- Frames a twin-eyed ultrasonic sensor where it looks out of a robot's painted skin, and holds it square.
- Sensor: two barrels of 16 mm diameter, 12 mm long, 22 mm between centres, on a common board.
- Skin: 3 mm plastic, slightly curved (where it curves most, it falls away by about 1.4 mm at 23 mm to either side of the pair's middle), with two holes at the same 22 mm pitch. Four places have 19 mm holes, one has 19.4.
- The bezel must cover the holes' edges and guard the eyes against wiping cloths, without standing in front of them.
- No load but fingers and cleaning.
- 500 a year, one shape for all places.

The space between barrel and hole sets everything: 16 mm inside, 19 outside. Two sleeves of 18.8 mm with 16.4 mm bores fit it, which leaves walls of 1.2 mm. Resin printing makes such walls cleanly, and black resin needs no paint.

The sleeves reach 10 mm behind the rim, well past the 3 mm skin, so they steer the barrels straight even where the skin curves. Their ends are the stop for the sensor's board.

In front, each sleeve has a rim of 24 mm diameter that hides the hole's edge by at least 2.3 mm. At a 22 mm pitch the two rims overlap and join into one piece, which also fixes the spacing. The rim is 3 mm high and its outer half tapers to 21 mm, so a cloth slides over. Its underside is flat, since one shape serves all places: on the most curved skin its ends stand about 1.4 mm off, where a cloth would catch and the hole's edge would show from the side. So the bezel is glued in with black flexible polyurethane adhesive, which fills this gap and is wiped flush before it sets.

The eyes sit 1 mm below the lip, with nothing across their view. The sleeves' length sets this: the bezel is 3 + 10 = 13 mm deep and the barrels are 12 mm long, so the sensor is simply pushed in until its board meets the sleeves, and glued. With sleeves of 8 mm the eyes would stand 1 mm proud and take the cloth.

The part in build123d (millimetres):

```python
"""Sonar bezel. Black flexible adhesive fills what a curved skin leaves open under its flat rim."""

from build123d import *

GLUE_GAP = 0.1
SONAR_PITCH = 22
SONAR_HOLE = 19
SONAR_RIM = 24
SONAR_BORE = 16.4
UP, DOWN = (Align.CENTER, Align.CENTER, Align.MIN), (Align.CENTER, Align.CENTER, Align.MAX)


def both(*spots):
    """Each place, on the right and on the left."""
    return [(side * x, y) for x, y in spots for side in (1, -1)]


def top(z):
    return Plane.XY.offset(z)


def on(plane, spots=((0, 0),), z=0):
    """Places on a plane."""
    return [plane.location * Pos(x, y, z) for x, y in spots]


def holes(plane, spots, d, depth):
    with Locations(on(plane, spots)):
        Cylinder(d / 2, depth, align=DOWN, mode=Mode.SUBTRACT)


SONAR_EYES = both((SONAR_PITCH / 2, 0))

with BuildPart() as bezel:
    for x, _ in SONAR_EYES:
        with Locations((x, 0, 0)):
            Cylinder(SONAR_RIM / 2, 1.5, align=UP)
            Cylinder(SONAR_HOLE / 2 - GLUE_GAP, 10, align=DOWN)  # stops the sensor's board, with its eyes 1 below the lip
        with Locations((x, 0, 1.5)):
            Cone(SONAR_RIM / 2, SONAR_RIM / 2 - 1.5, 1.5, align=UP)
    holes(top(3), SONAR_EYES, SONAR_BORE, 13)

result = bezel.part
```
